A golf trolley's folding mast swings on two fixed pivots, and this part keeps a mast foot from sliding off the end of its pivot; 2,400 are needed a year. The datum is the pivot's end face, 30 mm across, with a recess 18.1 mm wide and 3.3 deep; an M8 countersunk screw along the axis pulls the part against that face, and its head mustn't stand proud. A friction washer, 30.2 x 38 mm and 2 thick, has to be squeezed to 1.7 between the part and the mast foot, whose face lies 1.7 mm inside the datum, out in the rain.

Seating hard on the pivot's end face is what sets the washer's squeeze: the screw can be fully tightened and the gap stays 1.7 mm. The cap is therefore a flat disc, 38 mm across to cover the whole washer and 3 mm thick.

An M8 countersink is 4.7 mm deep, more than the disc has. A spigot 18 mm across and 3 long gives the missing depth, with 1.3 mm of plain bore left below the cone. It also centres the cap in the pivot's recess, with 0.1 mm of play.

Every surface is round about one axis, so it is turned from 6061-T6 bar and countersunk in a second chucking. Tumbling and anodising finish it for wet use, and the outer edge is bevelled by 1 mm.

The model, in build123d:

```python
"""Pivot cap."""

import math
from build123d import *

STUB_D = 38
STUB_BORE = 8.5
PIVOT_CAP_T = 3
PIVOT_SPIGOT = (18, 3)


def outline(corners, inset=0, at=Plane.XY, eased=False):
    """A closed line through corners (a, b, radius), moved in by inset (one number, or one a corner). Eased corners are parabolas that start "radius" from the corner."""
    points, n = [Vector(*c[:2]) for c in corners], len(corners)
    turn = math.copysign(1, sum(points[i - 1].cross(points[i]).Z for i in range(n)))
    ways = [(points[(i + 1) % n] - points[i]).normalized() for i in range(n)]
    moved, backs, bends = [], [], []
    for i, (corner, d) in enumerate(zip(corners, inset if isinstance(inset, list) else [inset] * n)):
        a, b, r = ways[i - 1], ways[i], corner[2] if len(corner) > 2 else 0
        bends.append(math.atan2(a.cross(b).Z, a.dot(b)) * turn)
        moved.append(points[i] + Vector(-a.Y - b.Y, a.X + b.X) * (turn * d / (1 + a.dot(b))))
        slope = math.tan(bends[i] / 2)
        backs.append(r and (max(r - d * slope, 0.4) if eased else max(r * abs(slope) - d * slope, 0.4 * abs(slope))))
    room = [min(1, 0.96 * (moved[(i + 1) % n] - moved[i]).length / (backs[i] + backs[(i + 1) % n] + 1e-9)) for i in range(n)]
    ends, edges = [], []
    for i, p in enumerate(moved):
        back = backs[i] * min(room[i - 1], room[i])
        ends.append((p + (moved[i - 1] - p).normalized() * back, p + (moved[(i + 1) % n] - p).normalized() * back))
    for i, (a, b) in enumerate(ends):
        if backs[i]:
            edges.append(Edge.make_bezier(a, moved[i], b) if eased else Edge.make_tangent_arc(a, moved[i] - a, b))
        edges.append(Edge.make_line(b, ends[(i + 1) % n][0]))
    return Wire(edges).moved(at.location)


def turned(profile, angle=360):
    """Corners (r, z, radius) turned about z."""
    return Solid.revolve(Face(outline(profile, at=Plane.XZ)), angle, Axis.Z)


def pivot_cap_profile():
    (d, depth), r, bore, sink = PIVOT_SPIGOT, STUB_D / 2, STUB_BORE / 2, 1.12 * 8
    return [(bore, -depth), (d / 2 - 0.5, -depth), (d / 2, 0.5 - depth), (d / 2, 0), (r, 0), (r, PIVOT_CAP_T - 1), (r - 1, PIVOT_CAP_T), (sink, PIVOT_CAP_T), (bore, PIVOT_CAP_T - sink + bore)]


with BuildPart() as cap:
    add(turned(pivot_cap_profile()))

result = cap.part
```
